A doll's hub turns on a fixed axle in front of this plate, driven by a worm below it. Datum: hub axis on the plate's front face; x right, z up.

- Axle: 12 mm shank with an 18 mm shoulder in front and an M12 nut behind
- Two worm blocks in front: M4 screws from behind at (20, −31) and (−18, −31); 4 mm dowels 8.5 mm above and below each screw
- Worm and wheel must keep 32 mm between axes without adjustment
- Sensor with M5 barrel at (0, −20)
- Frame block behind, 96 x 100 mm, centred at (0, −2), with a 74 x 74 mm pocket: M5 screws from the front at (±41.5, 41) and (±41.5, −45); dowels at (±41.5, −2)
- Load if the doll jams: 650 N across the axle, 46 mm in front
- Yearly need: 10

The gear distance depends on the axle's bore and the blocks' dowels, so I put them all in one plate and machine them in one setting. Nothing is left to adjust.

The plate matches the frame block, 96 x 100 mm, and is 10 mm thick, milled from 6061-T6. The jam load gives 650 N x 46 mm = 30 N m at the axle, half to each side of the bore. Over (96 − 12) x 10² / 6 = 1,400 mm³ that is 11 MPa.

The frame's M5 screws stand 6.5 mm from the edge. A 10 mm counterbore would leave a wall of 1.5 mm, so I lower the whole corner by 5.5 mm instead, and the heads still lie below the front face.

The worm blocks' M4 heads are sunk from behind, which leaves 5.5 mm clamped. All dowels press into this plate: the blocks' from the front, the frame's from behind. The sensor screws through, so its gap can be set with its nut.

The part in build123d (millimetres):

```python
"""Hub plate. The origin is the middle of its front face, 2 mm below the hub axis; x right, y back, z up."""

import math
from build123d import *

LEAD_IN = 0.4  # at the mouth of every seat
SINK = 5.5  # counterbore of an M5 head
CORE = {2: 1.6, 2.5: 2.05, 3: 2.5, 4: 3.3, 5: 4.2}  # tap drills
CLEAR = {2: 2.4, 3: 3.4, 4: 4.5, 5: 5.5, 6: 6.6}
CBORE = {2: 4.5, 3: 6, 4: 8, 5: 10, 6: 10.5}
RUN_OUT = {2: 1, 2.5: 1, 3: 1, 4: 1.5, 5: 1.5}  # thread beyond a screw's tip
CHIP_ROOM = {2: 1, 2.5: 1.5, 3: 1.5, 4: 2, 5: 2}  # drilled beyond the thread
DRILL_POINT = 140
DOWEL_D = 4
DOWEL_HOLE = 7.5
TIGHT = 0.02  # seats of bearings and pressed dowels lie so much under size
BEARINGS = {"608": (8, 22, 7, 12.5), "626": (6, 19, 6, 10.2), "6201": (12, 32, 10, 18.4), "6902": (15, 28, 7, 19.2)}  # bore, outside, width, inner ring
BEAM_Y = 188
HEAD_W, HEAD_H, HEAD_TOP, HEAD_T, HUB_PLATE_T = 96, 100, 9, 20, 10
HUB_PLATE_HOLES, NOTCH, NOTCH_R = (83, 86), (13.5, 14.5), 5
HUB_Y = 96
HUB_Z = -39
HUB_L = 32
HUB_BEARING = BEARINGS["6201"]
WHEEL_W = 8
WHEEL_BOSS_L = 9
WHEEL_PCD = 40
BLOCK_TOP = -57
WORM_BLOCK_X = 35
WORM_BLOCK_T = 9
MOTOR_BLOCK_X = -36
MOTOR_BLOCK_T = 12
BLOCK_FOOT_W = 12
BLOCK_DOWEL_PITCH = 17
BLOCK_GRIP = 5.5
WORM_FLOOR_Z = -83
HOME_D = 5
HOME_GAP = 1.5


def tan(degrees):
    return math.tan(math.radians(degrees))


def facing(point, way):
    """A place whose z axis points along way."""
    return Plane(origin=point, z_dir=way).location


def grid(x_pitch, y_pitch):
    return [(i * x_pitch / 2, j * y_pitch / 2) for i in (-1, 1) for j in (-1, 1)]


Y = Vector(0, 1, 0)
HERE = Location()
TURNED_OVER = Rot(180, 0, 0)
ALONG_Y = Rot(-90, 0, 0)
HUB_PLATE_Y = BEAM_Y - HEAD_T - HUB_PLATE_T
HEAD_Z = HEAD_TOP - HEAD_H / 2
BLOCK_Z = (BLOCK_TOP + WORM_FLOOR_Z) / 2
BLOCK_FEET_X = (WORM_BLOCK_X - WORM_BLOCK_T - BLOCK_FOOT_W / 2, MOTOR_BLOCK_X + MOTOR_BLOCK_T + BLOCK_FOOT_W / 2)
HUB_PLATE_AT = Pos(0, HUB_PLATE_Y, HEAD_Z)
HUB_AT = Pos(0, HUB_Y, HUB_Z) * ALONG_Y
WHEEL_AT = HUB_AT * Pos(0, 0, HUB_L)
MAGNET_AT = WHEEL_AT * Pos(0, WHEEL_PCD / 2, WHEEL_BOSS_L + WHEEL_W)
HOME_AT = MAGNET_AT * Pos(0, 0, HOME_GAP)
HOME_SEAT = facing((HOME_AT.position.X, HUB_PLATE_Y + HUB_PLATE_T, HOME_AT.position.Z), Y)  # on the hub plate's back
DOWN = (Align.CENTER, Align.CENTER, Align.MAX)


def bore(places, d, depth, lead_in=0):
    """Flat-bottomed holes down the z axis of each place."""
    with Locations(*places):
        Cylinder(d / 2, depth, align=DOWN, mode=Mode.SUBTRACT)
        if lead_in:
            Cone(d / 2, d / 2 + lead_in, lead_in, align=DOWN, mode=Mode.SUBTRACT)


def drill(places, d, depth, lead_in=0):
    """Blind holes that end in the drill's point."""
    bore(places, d, depth, lead_in)
    with Locations(*[place * Pos(0, 0, -depth) for place in places]):
        Cone(0, d / 2, d / 2 / tan(DRILL_POINT / 2), align=DOWN, mode=Mode.SUBTRACT)


def tap(places, d, depth):
    bore(places, d, depth)
    drill(places, CORE[d], depth + CHIP_ROOM[d])


class Screws:
    """Like screws: their heads bear at points, face toward way, and clamp grip of the near piece."""

    def __init__(self, d, length, grip, points, way, standard="ISO4762"):
        self.d, self.length, self.grip, self.standard = d, length, grip, standard
        self.seats = [facing(point, way) for point in points]

    def seen_from(self, place, frames=(HERE,)):
        return [place.inverse() * frame * seat for frame in frames for seat in self.seats]

    def clear(self, place=HERE, sink=0, frames=(HERE,), lead_in=0):
        """Their holes in the near piece, which lies at place."""
        seats = self.seen_from(place, frames)
        bore(seats, CLEAR[self.d], self.grip)
        if sink:
            bore([seat * Pos(0, 0, sink) for seat in seats], CBORE[self.d], sink, lead_in)
        if self.standard == "ISO10642":
            with Locations(*seats):
                Cone(self.d / 2, 1.12 * self.d, 0.62 * self.d, align=DOWN, mode=Mode.SUBTRACT)

    def tap(self, place=HERE, through=0, frames=(HERE,)):
        """Their threads in the far piece."""
        mouths = [seat * Pos(0, 0, -self.grip) for seat in self.seen_from(place, frames)]
        if through:
            bore(mouths, self.d, through)
        else:
            tap(mouths, self.d, self.length - self.grip + RUN_OUT[self.d])


class Dowels:
    """Dowels at points of a joint's face: pressed into one piece, they point toward way and slip into the other."""

    def __init__(self, points, way):
        self.seats = [facing(point, way) for point in points]

    def press(self, place=HERE, frames=(HERE,)):
        drill([place.inverse() * frame * seat for frame in frames for seat in self.seats], DOWEL_D - TIGHT, DOWEL_HOLE, LEAD_IN)

    def slip(self, place=HERE, frames=(HERE,)):
        drill([place.inverse() * frame * seat * TURNED_OVER for frame in frames for seat in self.seats], DOWEL_D + TIGHT, DOWEL_HOLE, LEAD_IN)


HUB_PLATE_SCREWS = Screws(5, 16, HUB_PLATE_T - SINK, [(x, HUB_PLATE_Y + SINK, HEAD_Z + z) for x, z in grid(*HUB_PLATE_HOLES)], -Y)
HUB_PLATE_DOWELS = Dowels([(k * HUB_PLATE_HOLES[0] / 2, BEAM_Y - HEAD_T, HEAD_Z) for k in (-1, 1)], Y)
BLOCK_SCREWS = [Screws(4, 12, BLOCK_GRIP, [(x, HUB_PLATE_Y + BLOCK_GRIP, BLOCK_Z)], Y) for x in BLOCK_FEET_X]
BLOCK_DOWELS = [Dowels([(x, HUB_PLATE_Y, BLOCK_Z + k * BLOCK_DOWEL_PITCH / 2) for k in (-1, 1)], -Y) for x in BLOCK_FEET_X]

with BuildPart() as plate:
    Box(HEAD_W, HUB_PLATE_T, HEAD_H, align=(Align.CENTER, Align.MIN, Align.CENTER))
    with BuildSketch(Plane.XZ):
        with GridLocations(HEAD_W, HEAD_H, 2, 2):
            RectangleRounded(2 * NOTCH[0], 2 * NOTCH[1], NOTCH_R)
    extrude(amount=-SINK, mode=Mode.SUBTRACT)
    bore([facing((0, 0, HUB_Z - HEAD_Z), -Y)], HUB_BEARING[0], HUB_PLATE_T, LEAD_IN)
    HUB_PLATE_SCREWS.clear(HUB_PLATE_AT)
    HUB_PLATE_DOWELS.press(HUB_PLATE_AT)
    for screws, dowels in zip(BLOCK_SCREWS, BLOCK_DOWELS):  # their dowels and the axle's bore fix the worm's centres
        screws.clear(HUB_PLATE_AT, HUB_PLATE_T - BLOCK_GRIP)
        dowels.press(HUB_PLATE_AT)
    bore([HUB_PLATE_AT.inverse() * HOME_SEAT], HOME_D, HUB_PLATE_T)  # M5

result = plate.part
```
